Job: carry the swashplate's motion up to a lever on the stabiliser's seesaw, while the whole rotor head turns at 1,300 rpm.

The rod works between two bought M3 ball ends. From ball centre to end face each measures 15 mm, with a thread 8 mm deep, and a 1.5 mm jam nut locks it. With the mast's axis in the plane of the blades as datum, x along the blades and y along the stabiliser bar, the lower ball stands at (0, −35, −115) mm and the upper at (21, −22, 50) mm. That is 166.9 mm apart.

The blade pushes or pulls with up to 30 N, changing once a turn. The length must allow fine setting when the blades are tracked. Spray mist and wash water reach it. A helicopter has two, so 240 a year.

With 30 N along 167 mm, buckling is the first thing to check. I use straight stainless 304 wire of the size from which an M3 thread is rolled, so the rod needs no turning and the thread isn't cut into it. That is 2.65 mm, with its tolerance downward: a rolled thread's pitch diameter comes out near the wire's, and M3 allows 2.655 mm at most. Wire of 2.7 mm would be 0.045 mm over that, and its thread would jam in nut and ball end.

At 2.65 mm it buckles between ball centres at π² × 193,000 × 2.42 / 166.9² = 165 N, five and a half times the load. Turning about 30 mm from the mast's axis, it also bows outward under its own mass, which adds about 45 MPa.

At 150 mm long it enters each ball end by 6.6 mm. The thread there is 8 mm deep, so 1.4 mm is left at each end for shortening the link. The rolled threads are 10 mm long: 6.6 in the ball end, 1.5 under the jam nut and the rest for setting.

CAD program (build123d, mm):

```python
"""Mixer rod. z runs up along it from its lower end, not from the brief's datum."""

from build123d import *

Z = Vector(0, 0, 1)
PITCH = {2.5: 0.45, 3: 0.5, 4: 0.7, 5: 0.8, 6: 1.0}  # ISO coarse threads
LEAD_IN = 0.4
ROD_D = 2.65  # wire from which M3 is rolled, its tolerance downward


def at(origin, z=Z, x=None):
    """The place whose origin, z axis and x axis are given."""
    return Location(Plane(Vector(origin), x_dir=x, z_dir=z))


def bore_solid(b):
    r, air = b.d / 2, 3 if b.kind != "seat" else 0.01
    mouth = [(r + LEAD_IN, -air), (r + LEAD_IN, 0), (r, LEAD_IN)] if b.kind == "seat" else [(r, -air)]
    floor = [(r, b.depth), (0, b.depth)]
    if not b.through and b.kind in ("tap", "ream"):  # the drill goes deeper than the tap or reamer
        core, extra = (r - PITCH[b.d] / 2, 2 * PITCH[b.d]) if b.kind == "tap" else (r - 0.05, 1)
        floor = [(r, b.depth), (core, b.depth), (core, b.depth + extra), (0, b.depth + extra)]
    side = Face(Wire.make_polygon([(x, 0, z) for x, z in [(0, -air), *mouth, *floor]]))
    return Solid.revolve(side, 360, Axis.Z).moved(at(b.at, b.along))


def drilled(blank, holes=(), profile=None):
    """The blank with its holes. The piece remembers blank, holes and turned profile."""
    with BuildPart() as piece:
        add(blank)
        for hole in holes:
            add(bore_solid(hole), mode=Mode.SUBTRACT)
    part = piece.part
    part.blank, part.holes, part.profile = blank, list(holes), profile
    return part


def stepped(start, outside, inside=(), edge=LEAD_IN, sharp=()):
    """Half section (r, z) of a round piece with its edges broken, but for those at the heights in sharp.
    Each step is (diameter, the z at which it ends), or (from, to, z) for a taper."""
    def run(steps):
        points, z = [], start
        for *d, end in steps:
            points += [(d[0] / 2, z), (d[-1] / 2, end)]
            z = end
        return points
    ring = run(outside) + run(inside or [(0, outside[-1][-1])])[::-1]
    ring = [Vector(p) for p, q in zip(ring, ring[1:] + ring[:1]) if p != q]
    section = []
    for before, corner, after in zip(ring[-1:] + ring, ring, ring[1:] + ring[:1]):
        a, b = corner - before, after - corner
        size = round(min(edge, a.length / 4, b.length / 4), 2)
        left = start < corner.Y < outside[-1][-1] if tuple(corner)[:2] in run(inside) else corner.Y in sharp
        square_outer = a.normalized().cross(b.normalized()).Z > 0.99 and corner.X > 0 and size > 0 and not left
        section += [corner - a.normalized() * size, corner + b.normalized() * size] if square_outer else [corner]
    return [(round(p.X, 3), round(p.Y, 3)) for p in section]


def upright(profile):
    """A half section as a face in the XZ plane, to be revolved about Z."""
    return Face(Wire.make_polygon([(r, 0, z) for r, z in profile]))


def turned(start, outside, inside=(), holes=(), edge=LEAD_IN, sharp=()):
    profile = stepped(start, outside, inside, edge, sharp)
    with BuildPart() as piece:
        revolve(upright(profile), Axis.Z)
    return drilled(piece.part, holes, profile)


ROD_THREAD = 10
RODS = {"Servo rod": 72, "Mixer rod": 150, "Pitch rod": 31, "Paddle rod": 102, "Radius rod": 32, "Tail servo rod": 21, "Throttle rod": 67}
name = "Mixer rod"

long = RODS[name]

result = turned(0, [(3, ROD_THREAD), (ROD_D, long - ROD_THREAD), (3, long)], edge=0)
```
